Two suspension arms, one each side of a small driverless vehicle, swing 5 degrees each way on one common shaft. Please design that shaft.

Measure from its middle, along its axis:
- Support plates, 3 mm thick, at 111 to 114 mm each side, with 16.2 mm holes.
- A loose washer, bore 17, at 114 to 117.
- The arm's two flanged plain bushes, bore 16, between 117 and 153. The arm needs 0.5 mm end play and must not come off. A 25 mm washer with a 6.4 mm hole is available for each end.
- An upright web, its near face 38 mm behind the axis, with a 7 mm hole level with the shaft's middle. Use it to stop the shaft turning or sliding.

Bending in the vertical plane is 20 N m at each support and between them, three times that over a door sill. Indoors, dry, no regreasing. 200 a year.

The bushes set the diameter and the finish: 15.96 mm, ground to e7, so that a 16 mm bush runs freely on a smooth surface. The material is C45 bright bar, faced and chamfered 0.5 mm so that the ends enter the bushes without scraping them.

The length is 307 mm. Each end stands at 153.5, half a millimetre past the outer bush, so an end washer pulled tight against the shaft leaves the arm its play. Each end has an M6 thread 15 mm deep for that washer's screw.

An M6 thread goes right across the middle for a screw from the web, which stops both turning and sliding. The screw needs a plain 30 mm spacer round it, between the web and the shaft (38 - 8); without one, tightening it would bend the shaft. The thread lies level, along the neutral axis of the vertical bending, so it costs only about a tenth of the section modulus. At 60 N m the stress there is 60,000 / 363 = 165 MPa. A 12 mm shaft would see about 350 MPa even without the hole, close to normalised C45's yield.

The part in FreeCAD (millimetres):

```python
"""Pivot shaft, drawn upright: z runs along its axis from its middle, and y is level once it is fitted."""

import math
import FreeCAD as App
import Part
from FreeCAD import Vector

LEAD_IN = 0.5
SLIP = 0.04
PIVOT_D = 16
PIVOT_TAP = 15
ROCKER_X = 128
ROCKER_T = 20
HUB_L = 34
PIVOT_FLOAT = 0.5
BUSH_FLANGE_T = 1
ROCKER_IN = ROCKER_X - ROCKER_T / 2
PIVOT_HALF = ROCKER_IN + HUB_L + BUSH_FLANGE_T + PIVOT_FLOAT
PITCH = {2: 0.4, 3: 0.5, 4: 0.7, 5: 0.8, 6: 1, 8: 1.25}


def drill(shape, point, inward, diameter, depth):
    return shape.cut(Part.makeCylinder(diameter / 2, depth, point, inward))


def tap(shape, point, inward, thread, depth, drilled):
    """A blind tapped hole: the thread at its major diameter, then the tap drill with its point."""
    core = round(thread - PITCH[thread] + 0.01, 1) / 2
    shape = drill(shape, point, inward, thread, depth)
    shape = drill(shape, point, inward, 2 * core, drilled)
    tip = Part.makeCone(core, 0, core * math.tan(math.radians(31)), point + inward * drilled, inward)
    return shape.cut(tip)


radius = (PIVOT_D - SLIP) / 2
shaft = Part.makeCylinder(radius, 2 * PIVOT_HALF, Vector(0, 0, -PIVOT_HALF))
shaft = shaft.makeChamfer(LEAD_IN, [e for e in shaft.Edges if isinstance(e.Curve, Part.Circle)])
for end in (1, -1):
    shaft = tap(shaft, Vector(0, 0, end * PIVOT_HALF), Vector(0, 0, -end), 6, PIVOT_TAP, PIVOT_TAP + 4)
shaft = drill(shaft, Vector(0, -PIVOT_D / 2, 0), Vector(0, 1, 0), 6, PIVOT_D)  # M6, for the screw that keeps it from turning

result = shaft
Part.show(result)
```
